Two cable fingers, 44.45 mm apart, are to stand on a steel flange, keep 6 mm patch cords in place and carry a cover's clips. Take the rail plane as z = 0, the flange's outer face as y = 0 and the piece's middle as x = 0; the next piece follows at 88.9 mm. The flange is 1.64 mm thick with its coat and ends at z = 25 mm, with a 4.5 mm half-round notch at x = 0. At x = ±22.2 mm, tongues 8 mm wide stand 0.8 mm outward, their cut ends facing the rail at z = 9 mm. The clips snap on bars at y = 0, z = 104 mm, 8.6 mm round with flats 7.6 mm apart and ends 5.95 mm apart, and at full opening hook behind a 0.9 mm rib on top. Each finger sees 50 N of forward pull, or 10 N outward acting at z = 175 mm through the open cover. Plastics must be V-0, and moulds have no side cores; 200,000 a year.

I mould the piece in V-0 PC-ABS, in a two-plate mould that opens across its flat. A foot wall 3.8 mm thick lies outside the flange and two tabs lie inside. Each tab faces a window in the foot wall, through which the mould forms it. The window's sill, at z = 8.5 mm, snaps under the tongue. The tabs' raised toes close the 1.8 mm slot to 1.5 mm and pinch the coated flange, and a 4 mm pilot finds the notch.

A rim covers the flange's edge. Each finger tapers from 24.5 mm wide to a 9.5 x 7.6 mm shaft with R2.5 edges for the cords. The outward 10 N acts 120 mm above the shaft's foot: 1,200 N mm on about 66 mm³, or 18 MPa.

The crossbars are 38.5 mm long, which leaves the gap asked for. Root, shaft and bar are hollowed 4.4 mm deep from the inner side, so that the thick sections sink less; the bars' last 4 mm stay solid.

The part in CadQuery (millimetres):

```python
"""Finger module. The outer face looks toward +y; y = 0 is the middle of the fingers, and z = 0 the back of the base."""

import math

import cadquery as cq

UNIT = 44.45
SHEET = 1.5
FLANGE_H = 25
STRADDLE = SHEET + 0.3  # a slot that takes the sheet; its mouth closes in to the bare thickness, and so pinches the coat
MODULE_L = 87.2
MODULE_T = 7.6
FOOT_Z, RIM_Z, KNEE_Z, BAR_Z = 3, 29, 55, 104
ROOT_W, SHAFT_W = 24.5, 9.5
ROOT_R, KNEE_R, NECK_R, EDGE_R = 5, 4, 6, 2.5
BAR_D, BAR_L, BAR_END_R = 8.6, 38.5, 1  # two flats, flush with the shaft, make it a cam for the jaws
NECK_Z = BAR_Z - BAR_D / 2 + 0.8  # the neck blends run out inside the crossbar
RIB_H, RIB_W, RIB_LAND = 0.9, 1.2, 0.8  # along the top of a crossbar; the open cover's jaws hook behind it
WINDOW_W, WINDOW_Z, WINDOW_TOP = 18.5, 8.5, 25.6
TAB_W, TAB_T, TAB_Z, TAB_R = 17.5, 4.3, 9.5, 0.5
LEAD_IN, TOE_L = 0.6, 4  # chamfer of the foot wall, and raised toe of a tab
PILOT_D = 4  # half-round boss under the rim, in a notch of the flange
POCKET_W, POCKET_Z, POCKET_TOP, POCKET_D, POCKET_R, FLOOR_R = 16.5, 29.7, 52, 4.4, 1.5, 0.5
EJECTOR_D, EJECTOR_H, EJECTOR_Z = 5, 0.4, 40
GROOVE_W, GROOVE_R, MOUTH_R, JOURNAL_L = 1.5, 0.7, 0.6, 4  # shafts and crossbars are cored out, up to the bars' solid ends
DRAFT = 1
SPREAD = MODULE_T * math.tan(math.radians(DRAFT))  # growth of a core, per side, over the module's thickness


def mirrored(half):
    return half + [(-x, z) for x, z in reversed(half)] + half[:1]


def each_finger(shape):
    return shape.translate((-UNIT / 2, 0, 0)).union(shape.translate((UNIT / 2, 0, 0)))


def window_cores():
    """The room of the two windows in a foot wall, through which the mould reaches the tabs."""
    core = (
        cq.Workplane("XZ", origin=(0, MODULE_T - STRADDLE, (WINDOW_Z + WINDOW_TOP) / 2))
        .rect(WINDOW_W + 2 * SPREAD, WINDOW_TOP - WINDOW_Z + 2 * SPREAD)
        .extrude(MODULE_T, taper=DRAFT)
        .faces("<Y").edges(">Z").fillet(TAB_R)  # rounds the tabs' roots
    )
    return each_finger(core)


def finger_cores():
    """The hollows on the inner side of two fingers: a pocket in the root, and a groove along shaft and crossbar."""
    groove, reach = GROOVE_W / 2, BAR_L / 2 - JOURNAL_L
    half = [(POCKET_W / 2, POCKET_Z), (groove, POCKET_TOP), (groove, BAR_Z - groove), (reach, BAR_Z - groove), (reach, BAR_Z + groove)]
    floor = POCKET_D - MODULE_T / 2
    hollow = (
        cq.Sketch()
        .polygon(mirrored(half))
        .vertices(cq.selectors.BoxSelector((-BAR_L, POCKET_TOP - 0.1, -1), (BAR_L, 2 * BAR_Z, 1)))
        .fillet(GROOVE_R)
        .reset()
        .vertices("<Y")
        .fillet(POCKET_R)
        .reset()
    )
    mouth = cq.Sketch().face(hollow.wires().val().offset2D(SPREAD, "intersection")[0])
    core = (
        cq.Workplane("XZ", origin=(0, floor, 0))
        .placeSketch(hollow.reset(), mouth.moved(cq.Location(cq.Vector(0, 0, MODULE_T))))
        .loft()
        .faces(">Y").edges().fillet(FLOOR_R)
    )
    # an ejector pad on each pocket's floor
    pad = cq.Workplane("XZ", origin=(0, floor, EJECTOR_Z)).circle(EJECTOR_D / 2).extrude(EJECTOR_H)
    return each_finger(core.cut(pad))


# foot and two fingers
half = [(ROOT_W / 2, RIM_Z), (SHAFT_W / 2, KNEE_Z), (SHAFT_W / 2, NECK_Z), (BAR_L / 3, NECK_Z), (BAR_L / 3, BAR_Z)]
outline = (
    cq.Sketch()
    .push([(0, (FOOT_Z + RIM_Z) / 2)])
    .rect(MODULE_L, RIM_Z - FOOT_Z)
    .reset()
    .push([(-UNIT / 2, 0), (UNIT / 2, 0)])
    .polygon(mirrored(half))
    .reset()
    .clean()
)
for z, radius in ((RIM_Z, ROOT_R), (KNEE_Z, KNEE_R), (NECK_Z, NECK_R)):
    for x in (-UNIT / 2, UNIT / 2):
        reach = ROOT_W / 2 + 0.1
        corners = cq.selectors.BoxSelector((x - reach, z - 0.1, -1), (x + reach, z + 0.1, 1))
        outline = outline.vertices(corners).fillet(radius).reset()
inner_half = cq.Workplane("XZ").placeSketch(outline).extrude(MODULE_T / 2, taper=DRAFT)
module = inner_half.union(inner_half.mirror("XZ"))

# the edges of the cord openings are rounded
openings = cq.selectors.BoxSelector((-MODULE_L, -MODULE_T, RIM_Z - 0.5), (MODULE_L, MODULE_T, NECK_Z + 0.5))
module = module.faces("|Y").edges(openings).fillet(EDGE_R)

# the flange lies against the foot wall, under the rim
flange = (
    cq.Workplane("YZ", origin=(-MODULE_L, 0, 0))
    .polyline([(0, 0), (0, FLANGE_H), (-MODULE_T, FLANGE_H + SPREAD), (-MODULE_T, 0)])
    .close()
    .extrude(2 * MODULE_L)
)
module = module.cut(flange)

# tabs inside the flange, each opposite a window
tab = (
    cq.Workplane("XZ", origin=(0, -STRADDLE, (TAB_Z + RIM_Z) / 2))
    .rect(TAB_W, RIM_Z - TAB_Z)
    .extrude(TAB_T, taper=DRAFT)
)
module = module.union(each_finger(tab)).cut(window_cores())

# the tabs' toes press the foot wall against the flange
toe = (
    cq.Workplane("YZ", origin=(-TAB_W / 2, 0, 0))
    .polyline([(-STRADDLE, TAB_Z), (-SHEET, TAB_Z + TOE_L / 3), (-SHEET, TAB_Z + 2 * TOE_L / 3), (-STRADDLE, TAB_Z + TOE_L)])
    .close()
    .extrude(TAB_W)
)
module = module.union(each_finger(toe))

# lead-in of the foot wall
module = module.edges("|X").edges("<Z").chamfer(LEAD_IN)

# the pilot centres the module along the flange
pilot = cq.Workplane("XZ", origin=(0, 0, FLANGE_H)).circle(PILOT_D / 2).extrude(SHEET, taper=DRAFT)
module = module.union(pilot)

# crossbars: cord retainers and hinge pins
bar = (
    cq.Workplane("YZ", origin=(-BAR_L / 2, 0, BAR_Z))
    .circle(BAR_D / 2)
    .extrude(BAR_L)
    .edges("%CIRCLE")
    .fillet(BAR_END_R)
    .intersect(cq.Workplane("XY", origin=(0, 0, BAR_Z)).box(MODULE_L, MODULE_T, 2 * BAR_D))
)
module = module.union(each_finger(bar))

# ribs: square toward the duct, sloped toward the outside and at their ends
top, root = BAR_Z + BAR_D / 2 + RIB_H, BAR_Z + BAR_D / 2 - RIB_H / 2
rib = (
    cq.Workplane("YZ", origin=(BAR_END_R - BAR_L / 2, 0, 0))
    .polyline([(0, top), (0, root), (RIB_W, root), (RIB_LAND, top)])
    .close()
    .extrude(BAR_L - 2 * BAR_END_R)
    .edges("|Y")
    .edges(">Z")
    .chamfer(RIB_H)
)
module = module.union(each_finger(rib))

# hollows, with rounded lips
module = module.cut(finger_cores())
inner = [face for face in module.faces("|Y").vals() if abs(face.Center().y + MODULE_T / 2) < 0.01]
lips = [edge for face in inner for mouth in face.innerWires() for edge in mouth.Edges()]
module = module.newObject(lips).fillet(MOUTH_R)

result = module
```
